- Supports one edge of the upper run of a toaster's wire belt, so that bread does not make it sag.
- Datum: y from the toaster's front, z from the counter, x inward from the wall's inner face.
- Belt: underside at z 293.3; its outermost wire strand runs at x 7. It moves rearward at up to 280 mm a minute and may hang slack where it meets the support.
- The toothed belt wheels leave y 68 to 278 free.
- The wall has two holes for 4.2 mm tapping screws, at y 113 and 223, z 283.3.
- A heating element lies below, with its top at z 274 and its bends reaching to x 12. Nothing may touch it.
- Load: up to 4 N of bread and belt.
- Two per toaster, one on each side: 6,000 a year.

The load is tiny; heat and snagging decide the shape. I use an angle of 1 mm stainless 304, laser cut and folded.

Its ledge is 20 mm wide, so it reaches well under the strand at 7 mm. The other leg goes down the wall by 16 mm, with two 3.2 mm holes for the screws. It ends at about z 277, 3 mm above the element.

The straight part is 160 mm long. A square end would catch the cross wires of a slack belt, so both ends turn down by 25° over 14 mm. This lowers the tips by nearly 6 mm, and the belt rides up onto the ledge. The whole guide stays within the free length between the wheels.

Both ends are alike, so one piece fits either wall and the shop makes a single part number.

CAD program (FreeCAD, mm):

```python
"""Belt guide. A rail under the belt's edge, with its ends turned down so that the strands ride up onto it.

Drawn upside down: x runs inward from the wall, y from the guide's middle (168 from the toaster's front),
and z downward from the ledge's top face (293.3 above the counter).
"""

from math import cos, radians, sin, tan

import FreeCAD as App
import Part
from FreeCAD import Vector

T, R = 1, 1.5
B = R + T  # from a square corner to the start of its bend
PILOT = 3.2
RAIL_L, RAIL_W, RAIL_LEG, RAIL_HOLES = 160, 20, 16, (110, 10)
RAMP_L, RAMP_DIP = 14, 25  # the belt guides' ends
RAIL_EYES = [(k * RAIL_HOLES[0] / 2, RAIL_HOLES[1]) for k in (-1, 1)]


def setback(angle, radius=R):
    return (radius + T) * tan(radians(abs(angle) / 2))


def make_rail():
    """An angle: the ledge under the belt, and the leg that is screwed to the wall."""

    def point(x, z):
        return Vector(x, -RAIL_L / 2, z)

    def bend_middle(radius):
        a = radians(45)
        return point(B - radius * cos(a), B - radius * sin(a))

    profile = Part.Wire([
        Part.LineSegment(point(RAIL_W, 0), point(B, 0)).toShape(),
        Part.Arc(point(B, 0), bend_middle(B), point(0, B)).toShape(),
        Part.LineSegment(point(0, B), point(0, RAIL_LEG)).toShape(),
        Part.LineSegment(point(0, RAIL_LEG), point(T, RAIL_LEG)).toShape(),
        Part.LineSegment(point(T, RAIL_LEG), point(T, B)).toShape(),
        Part.Arc(point(T, B), bend_middle(R), point(B, T)).toShape(),
        Part.LineSegment(point(B, T), point(RAIL_W, T)).toShape(),
        Part.LineSegment(point(RAIL_W, T), point(RAIL_W, 0)).toShape(),
    ])
    rail = Part.Face(profile).extrude(Vector(0, RAIL_L, 0))
    for y, z in RAIL_EYES:
        rail = rail.cut(Part.makeCylinder(PILOT / 2, 3 * T, Vector(-T, y, z), Vector(1, 0, 0)))
    return rail


def ramp_point(radius, angle, along=0):
    """A point on the ramp's bend, or so far along the flat beyond it."""
    a = radians(angle)
    return Vector(
        B + R,
        RAIL_L / 2 + radius * sin(a) + along * cos(a),
        B - radius * cos(a) + along * sin(a),
    )


def make_ramp():
    """A bend and the flat beyond it; length counts from the outer corner."""
    h = RAMP_L - setback(RAMP_DIP)
    profile = Part.Wire([
        Part.Arc(ramp_point(B, 0), ramp_point(B, RAMP_DIP / 2), ramp_point(B, RAMP_DIP)).toShape(),
        Part.LineSegment(ramp_point(B, RAMP_DIP), ramp_point(B, RAMP_DIP, h)).toShape(),
        Part.LineSegment(ramp_point(B, RAMP_DIP, h), ramp_point(R, RAMP_DIP, h)).toShape(),
        Part.LineSegment(ramp_point(R, RAMP_DIP, h), ramp_point(R, RAMP_DIP)).toShape(),
        Part.Arc(ramp_point(R, RAMP_DIP), ramp_point(R, RAMP_DIP / 2), ramp_point(R, 0)).toShape(),
        Part.LineSegment(ramp_point(R, 0), ramp_point(B, 0)).toShape(),
    ])
    return Part.Face(profile).extrude(Vector(RAIL_W - B - R, 0, 0))


ramp = make_ramp()
guide = make_rail().multiFuse([ramp, ramp.mirror(Vector(0, 0, 0), Vector(0, 1, 0))]).removeSplitter()

result = guide
Part.show(result)
```
